The over-centre springs of our switch push against a cross-bar that rocks in the case. Four of these bars go into each switch, 2,000 a year.

x runs along the rocking axis from the middle of the case. The bar pivots in 12.2 mm holes in both plastic walls, which lie between 39.5 and 42.5 mm on either side; it may not stand out of them. The case parts through the middle of these holes, so the bar is laid in before the case is closed. It rocks about 8° each way.

At x = 11.5 two nested springs, 21 mm outside diameter, press on it square to the axis. Their seat is 4 mm from the axis. Together they give 1,030 N at dead centre. An 8 mm rod inside them slides through the bar. The rod has a slot for a 4 × 40 mm spring pin, which lies along the rocking axis and keeps the springs compressed before they are built in; the bar has to hold this pin.

Screw posts limit you to a radius of 8.4 mm. The case is closed and stands indoors.

The bar is loaded off-centre: the nearer pivot takes 1,030 × 52.3 / 81.6 = 660 N. On 12 mm diameter and 2.6 mm of wall that is 21 MPa, which the plastic has to bear each time the springs pass dead centre. Thinner pivots would press harder.

Between the pivots the body is 16 mm, nearly all that the posts allow, because the rod's hole weakens it just where it bends most. There the moment is 1,030 × 52 × 29 / 82 = 19 N m, and the section left has about 79 mm³: 240 MPa. Cold-drawn free-cutting steel carries that and turns quickly, so I turn the bar from 16 mm bright stock and zinc plate it.

A flat 23 mm wide, 4 mm from the axis, seats the 21 mm spring. The rod's hole is 8.2 mm, reamed, so that the rod slides freely. A 4 mm hole, 41 mm deep, runs in from one end along the axis and crosses it; the pin is driven in there and passes through the rod's slot. The body ends 0.4 mm short of each wall.

The part in OpenSCAD (millimetres):

```openscad
// Spring anchor. Rocks in the walls of the case; the spring bears on its flat and the rod slides through it.

$fn = 96;

FIT = 0.2;
MECH_W = 85;
CASE_WALL = 3;
TOGGLE_X = 11.5;
SPRING_D = 21;
ANCHOR_X = MECH_W / 2 - 2 * FIT;
ANCHOR_D = 16;
ANCHOR_PIVOT = 12;
SPRING_ROD_D = 8;
SPRING_SEAT = 4;
ANCHOR_PIN = 4;
ANCHOR_PIN_L = 40;
eps = 0.01;

// Cylinder along x, from x = start to x = end
module x_rod(d, start, end) {
    translate([start, 0, 0])
        rotate([0, 90, 0])
            cylinder(d = d, h = end - start);
}

difference() {
    union() {
        x_rod(ANCHOR_D, -(ANCHOR_X - CASE_WALL), ANCHOR_X - CASE_WALL);
        x_rod(ANCHOR_PIVOT, -ANCHOR_X, ANCHOR_X);
    }

    // Spring seat
    translate([TOGGLE_X - (SPRING_D + 2) / 2, -ANCHOR_D, -ANCHOR_D])
        cube([SPRING_D + 2, 2 * ANCHOR_D, ANCHOR_D - SPRING_SEAT]);

    // Spring rod hole
    translate([TOGGLE_X, 0, 0])
        cylinder(d = SPRING_ROD_D + FIT, h = ANCHOR_D + 2 * eps, center = true);

    // Pin bore
    x_rod(ANCHOR_PIN, ANCHOR_X - ANCHOR_PIN_L - 1, ANCHOR_X + eps);
}
```
